Design the first gear of a battery toy's drive. It sits on the motor shaft and turns a face gear at a third of the motor's speed.

Take the motor's front face as datum:
- The shaft is 2 mm in diameter and ends 9 mm out. A 6.1 mm boss round it stands 1.6 mm high.
- The face gear's axis crosses the shaft's line at right angles, 13.5 mm out.
- It has 30 teeth of module 0.5 and 20° pressure angle, between radii 7.05 and 8.3 mm. Its pitch plane lies 2.68 mm from the shaft's axis.
- A 6.2 mm pinion on the face gear's own axis passes through the plane of the shaft.

The motor runs free at 9,400 rpm and stalls at 2.3 mN m. It must run quietly with one greasing for life. Quantity: 100,000 a year.

A third of the speed against 30 teeth means 10 teeth of module 0.5. So few teeth are undercut at their roots, so I shift the profile outward by 0.35 module and shorten the tips to keep them from becoming too thin. The outside diameter is 6.15 mm.

Acetal suits the speed and runs well with little grease. At stall the tooth force is only 2.3 / 2.5 = 0.9 N.

The bore is 1.9 mm for a press fit on the 2 mm shaft, with a lead-in at one end. From bore to tooth root there is 1.1 mm of material. The grip over the toy's life needs a test.

The pinion is 5 mm long. Pressed on flush with the shaft's end, it covers 4 to 9 mm from the motor. The face gear's teeth need only 5.2 to 6.45 mm, so the press depth is not critical. It clears the motor's boss by 2.4 mm. It is moulded with its gate on the free end, away from the teeth.

CAD program (CadQuery, mm):

```python
"""Motor pinion. Z = 0 is its end toward the motor, 4 mm out from the motor's front face; Z points away from the motor."""

import math
import cadquery as cq

LEAD = 0.3  # lead-in chamfer
PINION = 10
SHIFT = 0.35
FAST = 0.5
MOTOR_PINION_BORE = 1.9
MOTOR_PINION_L = 5


def teeth(module, count, length, shift):
    """A spur gear of 20 degrees with a tooth on +X, thinned by a tenth of the module for backlash."""
    pitch, angle = module * count / 2, math.radians(20)
    base, root, tip = pitch * math.cos(angle), pitch + module * (shift - 1.25), pitch + module * (shift + 0.8)

    def involute(a):
        return math.tan(a) - a

    def half(r):
        thickness = module * (math.pi / 2 + 2 * shift * math.tan(angle) - 0.1)
        return thickness / (2 * pitch) + involute(angle) - involute(math.acos(min(base / r, 1)))

    def spot(k, r, side):
        a = 2 * math.pi * k / count + side * half(r)
        return r * math.cos(a), r * math.sin(a)

    middle = (base + tip) / 2
    profile = cq.Workplane("XY").moveTo(*spot(0, root, -1))
    for k in range(count):
        if k > 0:
            profile = profile.lineTo(*spot(k, root, -1))
        profile = (
            profile.lineTo(*spot(k, base, -1))
            .threePointArc(spot(k, middle, -1), spot(k, tip, -1))
            .lineTo(*spot(k, tip, 1))
            .threePointArc(spot(k, middle, 1), spot(k, base, 1))
            .lineTo(*spot(k, root, 1))
        )
    return profile.close().extrude(length)


def bore(d, length):
    """A hole from its mouth at Z = 0, which has a lead-in."""
    return (
        cq.Workplane("XZ")
        .polyline([(0, 0), (d / 2 + LEAD, 0), (d / 2, LEAD), (d / 2, length), (0, length)])
        .close()
        .revolve(360, (0, 0, 0), (0, 1, 0))
    )


pinion = teeth(FAST, PINION, MOTOR_PINION_L, SHIFT).cut(bore(MOTOR_PINION_BORE, MOTOR_PINION_L))

result = pinion
```
